A caster's brake leaf rocks on this pin, which spans two fork legs whose outer faces are 28 mm apart and whose inner faces are 24 mm apart. The holes in legs and leaf are 4.2 mm. The leaf's two ears are 1 mm thick and lie 0.3 mm inside the legs; a stamp on the pedal pushes each of them against the pin with 550 N. The leaf turns through about 12 degrees at each braking, and a light spring coil of 4.5 mm bore sits round the middle. Once fitted from one side, the pin must stay for good without squeezing the legs together. Need: 500,000 a year, for indoor use with splashes.

For a pin that is fitted once and never removed, a semi-tubular rivet is the quickest answer: cold headed from soft C10C steel, zinc plated, and rolled over in one stroke.

The 4 mm shank leaves 0.2 mm of play in the holes, so the leaf rocks freely. Each ear's 550 N shears it at 550 / 12.6 = 44 MPa. The load acts about 1.8 mm from the middle of the leg, which bends the shank at roughly 990 / 6.3 = 160 MPa, modest for headed steel.

The head is 7 mm across and 1.6 mm high. At the other end a 2.9 mm hollow leaves a thin wall that rolls out to 5.7 mm, well over the hole. The hollow, with its conical tip, stops within the leg's thickness, so the shank is solid where the ears load it, and the rolling force doesn't swell the pin between the legs.

CAD program (OpenSCAD, mm):

```openscad
// Leaf rivet.

$fn = 96;

FORK_T = 2;
FORK_GAP = 24;
FORK_HALF = FORK_GAP / 2 + FORK_T;
LEAF_RIVET = [4, 2.9, 5.7, 7];
ROLL_H = 0.8;
ROLL_R = 0.6;
HOLLOW_L = 1;
RIVET_HEAD_H = 1.6;
RIVET_HEAD_R = 1.2;

// Points of a quarter circle, counterclockwise from angle start
function quarter_arc(centre, r, start) = [
    for (i = [0 : $fn / 4])
        let (a = start + i * 360 / $fn)
        centre + r * [cos(a), sin(a)]
];

// Half section from the floor of the hollow, down the axis and round the head.
function rivet_shank(size) =
    let (
        shank = size[0] / 2,
        hollow = size[1] / 2,
        head = size[3] / 2,
        floor_z = FORK_HALF - HOLLOW_L
    )
    concat(
        [
            [hollow, floor_z],
            [0, floor_z - hollow / 2],
            [0, -FORK_HALF - RIVET_HEAD_H]
        ],
        quarter_arc(
            [head - RIVET_HEAD_R, -FORK_HALF - RIVET_HEAD_H + RIVET_HEAD_R],
            RIVET_HEAD_R, -90
        ),
        [
            [head, -FORK_HALF],
            [shank, -FORK_HALF]
        ]
    );

module leaf_rivet(size) {
    shank = size[0] / 2;
    hollow = size[1] / 2;
    roll = size[2] / 2;
    roll_z = FORK_HALF + ROLL_H - ROLL_R;

    rotate_extrude()
        polygon(concat(
            rivet_shank(size),
            [
                [shank, FORK_HALF],
                [roll, FORK_HALF]
            ],
            quarter_arc([roll - ROLL_R, roll_z], ROLL_R, 0),
            quarter_arc([hollow + ROLL_R, roll_z], ROLL_R, 90)
        ));
}

leaf_rivet(LEAF_RIVET);
```
